Two tension springs balance the arm of a welding robot, and each spring end hooks over a small pivot piece that this brief asks for. The hook is of 6.5 mm wire with a 37 mm inside diameter. The piece turns on a fixed steel pin of 15.96 mm, in a gap 20.6 mm long between a collar and a washer, both 24 mm across. The pull reaches about 0.7 kN while the arm swings 70° to either side, slowly and many times an hour. The pivots stand in the open, among welding spatter and dust, and get grease at assembly. Four go into each robot, so 4,800 are needed a year.

A hook rubbing directly on the pin would wear both at one line. A bronze roller gives the pin a full-length bearing instead: 700 N / (16 × 20 mm) = 2.2 MPa, which greased phosphor bronze carries easily. It is turned from bar with the bore 0.2 mm under size, nickel plated, and then reamed to 16 mm, so that the pin runs on bare bronze and the plating takes none of its play.

The bore is 16 mm, 0.04 mm over the pin, and the length of 20 mm leaves 0.6 mm of end play. A groove 8 mm wide and 26 mm across takes the 6.5 mm wire with 0.75 mm at each side. The rims beside it are 32 mm across, so they stand 3 mm above the groove and keep the hook from walking off. Under the groove 5 mm of bronze remains.

The part in FreeCAD (millimetres):

```python
"""Spring roller. Greased bronze pivot that the spring's eye lies in."""

import FreeCAD as App
import Part
from FreeCAD import Vector

LEAD = 0.5  # lead-in chamfer of seats and shaft ends
SPRING_PIN_D = 16
ROLLER_D = 26
ROLLER_LENGTH = 20

bore = SPRING_PIN_D / 2
rim = (ROLLER_D + 6) / 2
end = ROLLER_LENGTH / 2

# Half section (radius, z): up the bore, then down the outside with its groove
points = [
    (bore + LEAD, -end),
    (bore, -end + LEAD),
    (bore, end - LEAD),
    (bore + LEAD, end),
    (rim - LEAD, end),
    (rim, end - LEAD),
    (rim, 4),
    (ROLLER_D / 2, 4),
    (ROLLER_D / 2, -4),
    (rim, -4),
    (rim, -end + LEAD),
    (rim - LEAD, -end),
]
section = Part.Face(Part.makePolygon([Vector(r, 0, z) for r, z in points + points[:1]]))
roller = section.revolve(Vector(0, 0, 0), Vector(0, 0, 1), 360)

result = roller
Part.show(result)
```
